This cover closes the back of a 1.65 kg desk robot and carries its switch and charging socket; 3,000 are needed a year. It stands on a flat deck, 83 wide and 80 mm high with 6 mm corners. Measured across and up from the middle of the deck's lower edge, posts for 2.2 mm screws, each with a 4 mm spigot 1 high, are at (0, 75.2) and (±35.5, 6); the battery, 68 x 19, stands 9 proud at (0, 29.8) and is pressed at ±17 through 5 mm foam squeezed by 1.5; a USB socket at (13.4, 70.1) takes plugs with a 10.6 x 8.5 body. Flat leads, 1.5 x 4.5, leave over the deck: one at each side, 64.5 up, and two stacked at the bottom, at ±26.5. The snap-in rocker needs 19.2 x 12.9 and rises 5.1, the socket needs an 8.2 mm hole, and the deck is open behind them from 3 to 17.7 up. The robot falls on its back, and the board underneath gets warm.

The cover has to clamp, press and protect at once, so I mould it in ABS as a box 19 mm deep with 1.8 mm walls, which the rocker's barbs can snap behind.

Switch and socket sit in a panel sunk by 7 mm. The rocker rises 5.1, so it ends 1.9 below the face and a flat fall misses it. The panel is open at the bottom edge.

Three ribs over each foam pad end 12.5 above the deck: 9 of battery plus 5 of foam, less 1.5 of squeeze. The notches in the rim are 1.3 high for one lead and 2.8 for two, 0.2 less than the leads, so the rim clamps them.

The USB plug enters a well of 12.4 x 10, whose own wall keeps fingers off the board. Nine slots of 14 x 1.6 let heat out. The screw heads sit deep in wells, 2.6 above the deck.

The part in build123d (millimetres):

```python
"""Backpack cover. X is across and Y the height above the floor, so the deck's lower edge is at y = 231; Z points out of the robot's back, and the deck is at z = 38."""

import math
from functools import cache
from build123d import *

WALL = 1.8
RIB = 1.2
DRAFT = 1.2  # degrees, on skins
RIB_DRAFT = 0.55  # degrees, on ribs, posts and pockets
FIT = 0.05  # a side, round what a moulding holds
CLEAR_D = 2.4
WELL_D = 4.7
SPIGOT_D = 4
SPIGOT = 1
WELL_SEAT = 2.6  # from where two bosses meet to the screw's head
TIE = 7  # how far a boss may reach to the side wall that it is joined to
CABLE_D, CABLE_W, CABLE_PINCH = 1.5, 4.5, 0.2  # flat, three cores of 22 AWG
CABLE_WAY = CABLE_W + 0.2
BACKPACK_HALF, BACKPACK_LOW, BACKPACK_HIGH, BACKPACK_R = 41.5, 231, 311, 6
DECK_Z, BACKPACK_Z, BACKPACK_EDGE = 38, 57, 3.5  # its cover stands on a deck of the back shell
COVER_SCREWS = [(0, 306.2), (-35.5, 237), (35.5, 237)]
BATTERY_W = 37
BATTERY_Z = 260.8
BAY_FLOOR = 10
FOAM_X, FOAM_T, FOAM_SQUEEZE = 17, 5, 1.5  # two pads, on ribs of the cover
FOAM_SEAT = BAY_FLOOR + BATTERY_W + FOAM_T - FOAM_SQUEEZE
PANEL_HALF, PANEL_Y, PANEL_TOP, PANEL_Z, SWITCH_X, JACK_X = 21, 241.5, 250.5, 50, -7.5, 12  # switch and charge socket lie sunk, out of reach of a fall
SWITCH_CUT, JACK_HOLE = (19.2, 12.9), 8.2  # the cut-out for a snap-in rocker, type KCD1
POWER_Y = 291.5
POWER_PLUGS = {"battery": (0, 7.5), "thermistor": (-11, -13.5), "panel": (13, -5), "usb": (13.4, 9.6), "feed": (-30.5, 12.7), "link": (28, 13)}
THIGH_PLUG = (26.5, -13.4)
ARM_PLUG = (25, 4)
USB_WAY, USB_SHROUD = (12.4, 10), 42  # for a Micro-B overmould of 10.6 x 8.5
VENTS, VENT_Y = range(-16, 17, 4), 283


def tan(degrees):
    return math.tan(math.radians(degrees))


def outline(points, grow=0.0, z=0.0):
    """The closed outline through corners (x, y, radius), moved outward by grow."""
    corners = [Vector(p[0], p[1], z) for p in points]
    turn = math.copysign(1, sum(a.X * b.Y - a.Y * b.X for a, b in zip(corners, corners[1:] + corners[:1])))
    edges, ends = [], []
    for k, corner in enumerate(corners):
        a, b = (corner - corners[k - 1]).normalized(), (corners[(k + 1) % len(corners)] - corner).normalized()
        bend = math.atan2(a.cross(b).Z, a.dot(b))
        corner += Vector(a.Y + b.Y, -a.X - b.X) * (turn * grow / (1 + a.dot(b)))
        r = points[k][2] and max(points[k][2] + grow * turn * math.copysign(1, bend), 0.2)
        reach = r * abs(math.tan(bend / 2))
        ends.append((corner - a * reach, corner + (b - a).normalized() * (r / math.cos(bend / 2) - r), corner + b * reach))
    for k, (start, middle, end) in enumerate(ends):
        if (start - ends[k - 1][2]).length > 1e-6:
            edges.append(Edge.make_line(ends[k - 1][2], start))
        if points[k][2]:
            edges.append(Edge.make_three_point_arc(start, middle, end))
    return Wire(edges)


def prism(points, z0, z1, grow=0.0, draft=RIB_DRAFT):
    """An outline, true at z0, drawn to z1; with a positive draft it narrows toward +z."""
    block = Solid.extrude(Face(outline(points, grow, z0)), (0, 0, z1 - z0))
    sides = [f for f in block.faces() if abs(f.normal_at().Z) < 0.5]
    return block.draft(sides, Plane.XY.offset(z0), draft) if draft else block


def rect(x0, y0, x1, y1, r=0.0):
    return [(x0, y0, r), (x1, y0, r), (x1, y1, r), (x0, y1, r)]


def moved(points, x=0.0, y=0.0, angle=0.0):
    """Corners turned by angle about the origin, then shifted."""
    c, s = math.cos(math.radians(angle)), math.sin(math.radians(angle))
    return [(x + p[0] * c - p[1] * s, y + p[0] * s + p[1] * c, *p[2:]) for p in points]


def peg(x, y, d, z0, z1, draft=RIB_DRAFT):
    """A round of diameter d at z0, drawn to z1; with a positive draft it narrows toward +z."""
    low, high = sorted([(z0, d / 2), (z1, d / 2 - (z1 - z0) * tan(draft))])
    base = Plane((x, y, low[0]), x_dir=(0.6, 0.8, 0), z_dir=(0, 0, 1))
    return Solid.make_cone(low[1], high[1], high[0] - low[0], base) if draft else Solid.make_cylinder(d / 2, high[0] - low[0], base)


def turned(profile):
    """The solid of a profile (r, z) about z."""
    return Solid.revolve(Face(Wire.make_polygon([(r, 0, z) for r, z in profile])), 360, Axis.Z)


def cut(*tools):
    add(tools, mode=Mode.SUBTRACT, clean=False)


def join(*shapes):
    add(shapes, clean=False)


BACKPACK = rect(-BACKPACK_HALF, BACKPACK_LOW, BACKPACK_HALF, BACKPACK_HIGH, BACKPACK_R)


@cache
def cover_form(wall=0.0):
    with BuildPart() as form:
        join(prism(BACKPACK, DECK_Z - bool(wall), BACKPACK_Z - wall, -wall, DRAFT))
        fillet(form.faces().sort_by(Axis.Z)[-1].edges(), BACKPACK_EDGE - wall)
        cut(prism(rect(-PANEL_HALF, BACKPACK_LOW - 9, PANEL_HALF, PANEL_TOP, 1.5), PANEL_Z - wall, BACKPACK_Z + 1, wall, -DRAFT))
    return form.part


def boss(x, y, d, meet, toward, corner):
    """A boss from the shell's wall down to meet: free, or joined to the side wall toward that angle, or filling the corner to its left as well."""
    if toward is None:
        return peg(x, y, d, meet or -2, 60, -RIB_DRAFT)
    r = d / 2
    shape = [(-r, -r, r), (TIE, -r, 0), (TIE, TIE, 0), (-r, TIE, 0)] if corner else [(-r, -r, r), (TIE, -r, 0), (TIE, r, 0), (-r, r, r)]
    return prism(moved(shape, x, y, toward), meet or -2, 60, 0, -RIB_DRAFT)


def well(x, y, meet=0.0, toward=None, corner=False):
    """The boss for a screw's head."""
    return boss(x, y, WELL_D + 2 * RIB, meet, toward, corner)


def well_holes(x, y, meet=0.0):
    """The counterbore for the spigot, the clear hole, and the well that the driver goes down."""
    mouth, r = SPIGOT_D / 2 + FIT, WELL_D / 2
    return Pos(x, y, meet) * turned([(0, -1), (mouth + 0.1, -1), (mouth, SPIGOT + 0.1), (CLEAR_D / 2, SPIGOT + 0.1), (CLEAR_D / 2, WELL_SEAT), (r, WELL_SEAT), (r + 70 * tan(RIB_DRAFT), 70), (0, 70)])


def lead_notches():
    """Notches in the cover's rim, which clamps the leads on the deck: one for each arm, and two on top of each other for each leg."""
    places = [(s * BACKPACK_HALF, POWER_Y + ARM_PLUG[1], 0, 1) for s in (1, -1)] + [(s * THIGH_PLUG[0], BACKPACK_LOW, 90, 2) for s in (1, -1)]
    return [prism(moved(rect(-3, -CABLE_WAY / 2, 3, CABLE_WAY / 2), x, y, a), DECK_Z + leads * CABLE_D - CABLE_PINCH, DECK_Z - 1, 0, 3) for x, y, a, leads in places]


def usb_way(grow=0.0):
    (x, y), (w, h) = POWER_PLUGS["usb"], USB_WAY
    return prism(moved(rect(-w / 2, -h / 2, w / 2, h / 2, 1.5), x, POWER_Y + y), USB_SHROUD - (grow == 0), BACKPACK_Z + 1, grow, -RIB_DRAFT)


with BuildPart() as room:
    join(cover_form(WALL))
    cut(usb_way(RIB), *[well(*p, DECK_Z - 2, toward, toward != 90) for p, toward in zip(COVER_SCREWS, (90, 180, -90))])
    cut(*[prism(moved(rect(-RIB / 2, -6, RIB / 2, 6), s * FOAM_X + dx, BATTERY_Z), FOAM_SEAT, BACKPACK_Z, 0, -DRAFT) for s in (1, -1) for dx in (-4, 0, 4)])
with BuildPart() as part:
    join(cover_form())
    cut(room.part)
    cut(usb_way(), *[well_holes(*p, DECK_Z) for p in COVER_SCREWS], *lead_notches())
    with BuildSketch(Plane.XY.offset(PANEL_Z)):
        with Locations((SWITCH_X, PANEL_Y)):
            Rectangle(*SWITCH_CUT)
        with Locations((JACK_X, PANEL_Y)):
            Circle(JACK_HOLE / 2)
    extrude(amount=-WALL, mode=Mode.SUBTRACT)
    with BuildSketch(Plane.XY.offset(BACKPACK_Z)):
        with Locations(*[(x, VENT_Y) for x in VENTS]):
            SlotOverall(14, 1.6, rotation=90)
    extrude(amount=-WALL, mode=Mode.SUBTRACT)

result = part.part
```
